At the lowest point of an HDPE spray tank, this part gives the suction line something to screw on to. z counts outward from the tank's outer face, in mm.

- Tank: a 4 thick wall with a 25 hole, in a flat about 50 across.
- Screw cap: M32 × 2 female thread from z = 4 to 14.6, with its inner floor at z = 18.6.
- Flat seal in the cap: 32 outside, 18 inside, 2 thick. It wants about 20% of squeeze.
- Strainer: a basket 17.4 in diameter and 45 long, pointing into the tank, on a flange 22 × 1. It must come out for cleaning once the cap is off.
- Flow: 6.4 litres a minute.
- The joint to the tank must stay tight against pesticides for good, with no seal to replace.
- 300 a year.

A permanent joint without a seal means welding, so the spigot is HDPE like the tank, and it is round so that it can be spin welded. At 300 a year it is turned from rod.

A 25 mm pilot, as long as the wall is thick, centres it in the hole. A collar of 40 mm bears on the tank's face and gives about 770 mm² to weld. It is 2 mm thick, so the cap's rim at z = 4 clears it.

The M32 × 2 thread runs from z = 6 to 17, with a 29 mm neck before it for the tool's run-out. The end at z = 17 leaves 1.6 mm to the cap's floor, which squeezes the 2 mm seal by 20%.

The bore is 18 mm, so the strainer basket slides in. At 6.4 l/min the liquid moves at 0.4 m/s in the open bore. A recess 23 mm wide and 1 mm deep sinks the strainer's flange flush, and the seal bears on the spigot itself.

CAD program (OpenSCAD, mm):

```openscad
// Outlet spigot.

$fn = 96;

TANK_WALL = 4;
OUTLET_HOLE = 25;
OUTLET_BORE = 18;
OUTLET_THREAD = 32;  // M32 x 2
OUTLET_LENGTH = 17;
STRAINER_FLANGE = [22, 1];

// Profile points: [radius, place on the axis]
OUTLET_OUTSIDE = [
    [OUTLET_HOLE / 2, -TANK_WALL],
    [OUTLET_HOLE / 2, 0],
    [20, 0],
    [20, 2],
    [OUTLET_THREAD / 2 - 1.5, 2],
    [OUTLET_THREAD / 2 - 1.5, 6],
    [OUTLET_THREAD / 2, 6],
    [OUTLET_THREAD / 2, OUTLET_LENGTH - 1.3],
    [OUTLET_THREAD / 2 - 1.3, OUTLET_LENGTH]
];
// From the top down, to close the outline
OUTLET_INSIDE = [
    [STRAINER_FLANGE[0] / 2 + 0.5, OUTLET_LENGTH],
    [STRAINER_FLANGE[0] / 2 + 0.5, OUTLET_LENGTH - STRAINER_FLANGE[1]],
    [OUTLET_BORE / 2, OUTLET_LENGTH - STRAINER_FLANGE[1]],
    [OUTLET_BORE / 2, -TANK_WALL]
];

module spigot() {
    rotate_extrude()
        polygon(concat(OUTLET_OUTSIDE, OUTLET_INSIDE));
}

spigot();
```
